- Turns the drill of a benchtop drill press and moves 80 mm down with its quill. 5,000 a year.
- Datum: the lower end; heights run upward, with the quill raised.
- Tools: Morse 2 shanks with a 6.3 mm tang (17.780 mm at the mouth, 75 mm long), driven out by a drift through the quill's window, 8 mm wide, from 56 to 88 mm.
- Quill bearings: 6204 (bore 20 mm) from 13 to 27 mm, which takes the thrust; 6201 (bore 12 mm) from 167 to 177 mm, which must stay on when the chuck is pulled.
- Drive: a sleeve that stays in the head, bore 11.5 mm, with four keys 2.9 mm wide whose tips lie on a 9 mm circle, from 183 to 211 mm.
- The belt lid is 282 mm up.
- Load: 1,000 N upward and 6.9 N m; up to 2,509 rpm.
- Greased splines, some chips and cutting fluid, 3,000 hours.

One shaft has to hold the tool, carry thrust and slide through its drive. I turn it from C45, mill the splines and drift slot, induction harden it from splines to socket, then grind seats and socket in one holding so that they run true together.

The diameters fall from 20 mm at the lower seat to 11.4 mm at the splines, so both bearings go on from the top. Thrust enters the lower one through a 25.6 mm collar, 1.5 mm thick: 1,000 / (π × 20.6 × 1.5) = 10 MPa in shear. A circlip groove above the 12 mm seat keeps the upper bearing on.

The length of 279 mm stays 3 mm under the lid. At full stroke about 15 mm of spline still engages: 6,900 / (4 × 15 × 1.2 × 5.1) = 19 MPa. The 8.6 mm spline root sees 16 × 6,900 / (π × 8.6³) = 55 MPa in torsion.

The drift slot is 6.6 mm wide, to take the 6.3 mm tang.

The part in OpenSCAD (millimetres):

```openscad
// Spindle. Origin at the mouth of its Morse 2 socket.

$fn = 96;
eps = 0.01;

CIRCLIP_12 = [11.5, 1.1];  // groove to DIN 471: diameter, width
BEARING_6201 = [12, 18.4, 32, 10];  // bore, inner ring, outside, width
BEARING_6204 = [20, 28.6, 47, 14];
QUILL_TOP = 145;  // this and the heights down to SPINDLE_TOP count from the head's underside, 32 above the spindle's lower end with the quill raised
SHAFT_FIT = 0.006;
NOSE_LOW = -20;
LOW_BEARING_Z = NOSE_LOW + 1;
HIGH_BEARING_Z = QUILL_TOP - BEARING_6201[3];
SPINDLE_NOSE = -32;
SPINDLE_TOP = 247;
SPINDLE_NOSE_D = 20.6;
SPINDLE_COLLAR_D = 25.6;  // the collar is the least shoulder of a 6204
SPINDLE_COLLAR_T = 1.5;
SPINDLE_BARREL_D = 19.6;
SPINDLE_SHANK_D = 16;
EASED = 0.04;  // a shaft is eased where a bearing only passes over it
MT2_D = 17.78;
MT2_TAPER = 0.04995;
MT2_TANG = 6.3;
SOCKET_DRILL = 14.5;
SOCKET_DEEP = 67;
SEAT_FILLET = 0.8;  // under the lower bearing, whose corner has 1
DRIFT_Z = [58, 86];
SPLINES = 4;
SPLINE_D = 11.4;
SPLINE_ROOT = 8.6;
SPLINE_W = 3;
SPLINE_RUNOUT = 8;
SPINDLE_L = SPINDLE_TOP - SPINDLE_NOSE;
SPINDLE_SEATS = [LOW_BEARING_Z - SPINDLE_NOSE, HIGH_BEARING_Z - SPINDLE_NOSE];
SPINDLE_CLIP_Z = SPINDLE_SEATS[1] + BEARING_6201[3];
SPLINE_Z = SPINDLE_CLIP_Z + 7;
DRIFT_W = MT2_TANG + 0.3;
SPINDLE_DRIFT = [DRIFT_Z[0] + DRIFT_W / 2, DRIFT_Z[1] - DRIFT_W / 2];

low = SPINDLE_SEATS[0];
high = SPINDLE_SEATS[1];
clip = SPINDLE_CLIP_Z;
top = SPINDLE_L;
groove = CIRCLIP_12[0];
width = CIRCLIP_12[1];
big = (BEARING_6204[0] + SHAFT_FIT) / 2;
small = (BEARING_6201[0] + SHAFT_FIT) / 2;
r = SPLINE_D / 2;
nose = SPINDLE_NOSE_D / 2;
collar = SPINDLE_COLLAR_D / 2;
barrel = SPINDLE_BARREL_D / 2;
stem = SPINDLE_SHANK_D / 2;
lead = (BEARING_6201[0] - EASED) / 2;
root = SPLINE_ROOT / 2;
out = SPLINE_RUNOUT;
under = low - SPINDLE_COLLAR_T;
over = low + BEARING_6204[3];
nose_fillet = 0.5;

// Points of an arc about a centre, from one angle to another.
function arc(centre, radius, from, to, steps = 24) =
    [for (k = [0 : steps]) let (a = from + (to - from) * k / steps)
        centre + radius * [cos(a), sin(a)]];

module shaft() {
    rotate_extrude()
        polygon(concat(
            [[0, 0], [nose - 0.3, 0], [nose, 0.3]],
            arc([nose + nose_fillet, under - nose_fillet], nose_fillet, 180, 90),
            [[collar, under], [collar, low]],
            arc([big + SEAT_FILLET, low + SEAT_FILLET], SEAT_FILLET, 270, 180),
            [[big, over + 1], [barrel, over + 2],
             [barrel, DRIFT_Z[1] + 5], [stem, DRIFT_Z[1] + 9],
             [stem, high], [small, high], [small, clip],
             [groove / 2, clip], [groove / 2, clip + width], [lead, clip + width],
             [lead, clip + 2.5], [r, clip + 3],
             [r, top - 1], [r - 1, top], [0, top]]
        ));
}

module socket() {
    rotate_extrude()
        polygon([
            [0, -eps],
            [(MT2_D + eps * MT2_TAPER) / 2, -eps],
            [(MT2_D - SOCKET_DEEP * MT2_TAPER) / 2, SOCKET_DEEP],
            [0, SOCKET_DEEP]
        ]);
}

// A blind hole that ends in the drill's point.
module drill(d, depth) {
    rotate_extrude()
        polygon([[0, -eps], [d / 2, -eps], [d / 2, depth], [0, depth + d / 2 / tan(59)]]);
}

// A round-ended slot across the shaft, between two centres.
module drift_slot() {
    hull()
        for (z = SPINDLE_DRIFT)
            translate([0, 0, z])
                rotate([0, 90, 0])
                    cylinder(d = DRIFT_W, h = 22, center = true);
}

module spline_gap() {
    rotate([90, 0, 0])
        linear_extrude(SPLINE_W, center = true)
            polygon(concat(
                [[root, top + eps]],
                arc([root + out, SPLINE_Z], out, 180, 270, 48),
                [[root + out, top + eps]]
            ));
}

difference() {
    shaft();
    socket();
    drill(SOCKET_DRILL, SOCKET_DEEP);
    drift_slot();
    for (k = [0 : SPLINES - 1])
        rotate([0, 0, 360 * k / SPLINES])
            spline_gap();
}
```
